Between the cheeks of a robot's wrist, 64 mm apart, this housing tilts and carries the shaft of the tool flange; 1,200 are needed a year, for 20 kg tools, and its inside holds oil. With x along the tool shaft and y along the tilt axis, in mm from their crossing, it takes two 47 mm taper bearing rings with their backs at x 46 and 51, a 47 × 6 seal ending at x 73, a 51 mm bevel wheel put in from behind, and a 52 × 7 sealing cap at the rear. At y ±30 it is hung on two trunnions with 32 mm pilots and six M4 screws at a radius of 20, at ±60°, ±90° and ±135° from x; a 31.6 mm bevel pinion enters through one pilot, and the left trunnion brings 120 Nm at peak through two 5 mm dowels at ±112.5° on the same radius. Notches in the front face, at −y and −z, stand in line with those of the cheek and the tool flange when the tilt axis (axis 5) and the tool shaft (axis 6) are at zero.

Space is what shapes this part. The body is 59.6 mm across, 2.2 mm clear of each cheek, yet needs a 52 mm room for the bevel wheel. That leaves 3.8 mm of wall. Ductile iron is strong enough there, holds small threads well, and expands much like the bearing rings. Sand casting gives the crossed hollows.

The gear room is bored from the rear, and the rear bearing's seat is reached through it. A 5 mm rib between the two bearing seats takes the preload.

Both side openings are bored to 32 mm, so the 31.6 mm pinion passes. The M4 threads run right through the wall, which is about 8 to 13 mm thick there.

The dowels stand 2 × 20 × sin 112.5° = 37 mm apart, so each carries 120 / 0.037 = 3,240 N, or 165 MPa in shear, and the screws only clamp. The dowel holes are reamed together with the trunnion's in a jig, so that both dowels share the load. Housing and trunnion then stay a pair.

CAD program (CadQuery, mm):

```python
"""Tilt housing."""

import math
import cadquery as cq

LEAD_IN = 0.6
TWIST_POINT = 118


def polar(radius, angle):
    return radius * math.cos(math.radians(angle)), radius * math.sin(math.radians(angle))


def tight(diameter):
    """An N7 seat for a bearing's outer ring."""
    return round(diameter - 0.003 * math.sqrt(diameter), 3)


TILT_R = 30
TILT_NOSE = 73
TRUNNION_SCREWS = [polar(20, side * a) for a in (60, 90, 135) for side in (-1, 1)]  # their tips stay in the wall, clear of the bevel wheel
TRUNNION_DOWELS = [polar(20, side * 112.5) for side in (-1, 1)]  # they carry the torque of axis 5

# Barrel along x, with the drafted trunnions across it along y
trunnion_end_r = 27.5 - 1.5 * TILT_R / (TILT_R + 2)
barrel = cq.Workplane("YZ", origin=(-TILT_R, 0, 0)).circle(TILT_R - 0.2).extrude(TILT_NOSE + TILT_R)
trunnions = (
    cq.Workplane("XY")
    .polyline([(0, -TILT_R), (trunnion_end_r, -TILT_R), (27.5, 0), (trunnion_end_r, TILT_R), (0, TILT_R)])
    .close()
    .revolve(360, (0, 0, 0), (0, 1, 0))
)
housing = barrel.union(trunnions)

# Gear room, rear seat, shoulder and front seat
seat_r = tight(47) / 2
bores = (
    cq.Workplane("XY")
    .polyline([
        (-TILT_R, 0),
        (-TILT_R, 26 + LEAD_IN),
        (-TILT_R + LEAD_IN, 26),
        (30, 26),
        (30, seat_r + LEAD_IN),
        (30 + LEAD_IN, seat_r),
        (46, seat_r),
        (46, 20),
        (51, 20),
        (51, seat_r),
        (TILT_NOSE - LEAD_IN, seat_r),
        (TILT_NOSE, seat_r + LEAD_IN),
        (TILT_NOSE, 0),
    ])
    .close()
    .revolve(360, (0, 0, 0), (1, 0, 0))
)
housing = housing.cut(bores)

# Trunnion pilots
pilots = (
    cq.Workplane("XY")
    .polyline([
        (0, -TILT_R),
        (16 + LEAD_IN, -TILT_R),
        (16, -TILT_R + LEAD_IN),
        (16, TILT_R - LEAD_IN),
        (16 + LEAD_IN, TILT_R),
        (0, TILT_R),
    ])
    .close()
    .revolve(360, (0, 0, 0), (0, 1, 0))
)
housing = housing.cut(pilots)

# Zero marks of axis 5 and axis 6: notches that stand in line when a joint is at zero
nose = cq.Workplane("YZ", origin=(TILT_NOSE, 0, 0))
housing = housing.cut(nose.center(-TILT_R, 0).slot2D(8, 3).extrude(-2))
housing = housing.cut(nose.center(0, -TILT_R).slot2D(8, 3, 90).extrude(-2))

# Trunnion threads
for s in (1, -1):
    threads = (
        cq.Workplane("XZ", origin=(0, s * TILT_R, 0))
        .pushPoints(TRUNNION_SCREWS)
        .circle(4 / 2)
        .extrude(s * (TILT_R - 13))
    )
    housing = housing.cut(threads)

# Dowel holes, reamed to the bottom behind a twist drill
dowel_floor = TILT_R - 5
drill_r = 5 / 2 - 0.1
dowel_hole = (
    cq.Workplane("XY")
    .polyline([
        (0, TILT_R),
        (5 / 2, TILT_R),
        (5 / 2, dowel_floor),
        (drill_r, dowel_floor),
        (0, dowel_floor - drill_r / math.tan(math.radians(TWIST_POINT / 2))),
    ])
    .close()
    .revolve(360, (0, 0, 0), (0, 1, 0))
)
for x, z in TRUNNION_DOWELS:
    housing = housing.cut(dowel_hole.translate((x, 0, z)))

result = housing
```
